In a robot's smaller claw, each finger hangs on two links. One is driven; this one only keeps the finger parallel as it opens.

- Pivots: 66 mm apart, on 5 mm pins that are fixed in the palm and in the finger.
- Both sit in forks with 19.3 mm between the cheeks. The finger's fork is closed 7 mm beyond the pivot.
- Movement: 48°, slow, a few thousand times in its life.
- Beside it: the driven link, 12 mm wide, whose pivot line comes as near as 15 mm.
- Load: 280 N of grip at the fingertip's end puts up to 1.6 kN along the link, in pull or push.
- Rain, mud and hosing. Mass at the arm's end is unwelcome.
- 120 a year.

The load runs along the link, so it needs little section but a wide stance: a broad link keeps the finger from twisting. It is 19 mm wide, which leaves 0.3 mm in the forks, and 10 mm deep. Its 5 mm end radius turns freely inside the finger's fork, and it stays about 3 mm clear of the driven link, toward which it bows: it comes nearest to that link's finger end, with the jaws shut.

Two windows, 11 mm high, make it a ladder. They leave two rails of 4 x 10 mm and a 7 mm post between. At 1.6 kN the rails carry 1,600 / 80 = 20 MPa. The link is bowed by 1.5 mm, which adds about 18 MPa of bending. Both are small for 7075-T6.

The pins turn in 5.03 mm holes directly in the aluminium; for slow, rare movement no bush is needed. The link is milled from flat bar and anodised.

CAD program (CadQuery, mm):

```python
"""Second inner link."""

import math
import cadquery as cq

PIN_D = 5
PIN_FREE = PIN_D + 0.03
LINK_T = 19
LINK_W = 10
LINK_WINDOW_H, LINK_POST, LINK_SOLID_END, LINK_WINDOWS = 11, 7, 13, 2
FINGER_V = 8.5
INNER_V, LENGTH, BOW = 13, 66, 1.5

# From the link's pivot on the palm to its pivot on the finger, with the jaws shut.
end_y = FINGER_V - INNER_V
end_x = math.sqrt(LENGTH**2 - end_y**2)
tilt = math.degrees(math.atan2(end_y, end_x))

# The bowed slot is drawn with its pivots level, then tilted into place.
half = LINK_W / 2
bow_radius = ((LENGTH / 2) ** 2 + BOW**2) / (2 * BOW)
s = half * (LENGTH / 2) / bow_radius
c = half * (bow_radius - BOW) / bow_radius

piece = (
    cq.Workplane("XY")
    .moveTo(-s, c)
    .threePointArc((LENGTH / 2, BOW + half), (LENGTH + s, c))
    .threePointArc((LENGTH + c, -s), (LENGTH - s, -c))
    .threePointArc((LENGTH / 2, BOW - half), (s, -c))
    .threePointArc((-c, -s), (-s, c))
    .close()
    .extrude(LINK_T / 2, both=True)
    .rotate((0, 0, 0), (0, 0, 1), tilt)
)

spacing = (end_x - 2 * LINK_SOLID_END + LINK_POST) / LINK_WINDOWS
windows = (
    cq.Workplane("XZ", origin=(end_x / 2, 0, 0))
    .rarray(spacing, 1, LINK_WINDOWS, 1)
    .rect(spacing - LINK_POST, LINK_WINDOW_H)
    .extrude(2 * LINK_W, both=True)
    .edges("|Y")
    .fillet(3.3)
)

pin_holes = (
    cq.Workplane("XY")
    .pushPoints([(0, 0), (end_x, end_y)])
    .circle(PIN_FREE / 2)
    .extrude(LINK_T, both=True)
)

result = piece.cut(windows).cut(pin_holes)
```
